A drone's landing leg is a 25 mm tube that the crew pushes up into its bracket by hand. Something has to stop its top end and hold it sideways. That is this part.

The leg's end is a flat ring, 25 mm outside and 19 mm inside. The bracket has two parallel side plates, 4 mm thick, 60 mm apart inside, one on each side of the leg. In each are two M3 clearance holes 30 mm apart, on a line square to the leg, 15 mm either side of its axis. Screws are M3 x 10. 

At a hard landing the leg pushes along its axis with 331 N and sideways, parallel to the plates, with 2.1 kN. Field dirt gets in. Make 240 a year.

I make it a block that spans the side plates and is also the stop: 60 mm long, 39.5 mm wide and 7 mm thick, milled from 6061.

From below, a bore of 25.1 mm goes 4.5 mm deep. The 0.1 mm of play lets the leg slide in by hand, and a 0.4 mm chamfer leads it in. The sideways 2.1 kN bears on about 25 x 4.1 mm of bore wall, some 20 MPa, and 7.2 mm of metal stands outside it.

Above the bore a step 2.5 mm thick remains, with an 18 mm hole through it. The hole is smaller than the leg's 19 mm, so the whole ring of the leg's end rests on the step, at under 2 MPa. Dirt that the leg pushes up can leave through it.

Each end has two M3 threads at mid-thickness, 7.5 mm deep. The screws enter 6 mm, and the holes end well clear of the bore.

The model, in build123d:

```python
"""Leg seat."""

from build123d import *

SIDES = (-1, 1)
PITCH = {3: 0.5, 4: 0.7, 5: 0.8, 6: 1, 7: 0.75}
LEAD_IN = 0.4
LEG_CLAMP_W = 60
SEAT_L, SEAT_T, SEAT_DEPTH, SEAT_HOLE, SEAT_SCREW_X, SEAT_THREAD = 39.5, 7, 4.5, 18, 15, 7.5
LEG_D = 25
LEG_BORE = LEG_D + 0.1


def corners(x, y):
    return [(i * x, j * y) for i in SIDES for j in SIDES]


def tapped_hole(d, depth):
    """A blind metric thread, with its tap drill three pitches deeper."""
    Hole(d / 2, depth)
    Hole((d - PITCH[d]) / 2, depth + 3 * PITCH[d])


def circles(part, d):
    return part.edges().filter_by(GeomType.CIRCLE).filter_by(lambda e: abs(2 * e.radius - d) < 0.001)


def cross_plate(thickness):
    with BuildPart() as plate:
        Box(SEAT_L, LEG_CLAMP_W, thickness)
        with Locations(*[Pos(x, y) * Rot(90, 0, 0) for x, y in corners(SEAT_SCREW_X, LEG_CLAMP_W / 2)]):
            tapped_hole(3, SEAT_THREAD)
    return plate.part


with BuildPart() as seat:
    add(cross_plate(SEAT_T))
    with Locations(Pos(0, 0, -SEAT_T / 2) * Rot(180, 0, 0)):
        CounterBoreHole(SEAT_HOLE / 2, LEG_BORE / 2, SEAT_DEPTH)
    chamfer(circles(seat, LEG_BORE).sort_by(Axis.Z)[0], LEAD_IN)

result = seat.part
```
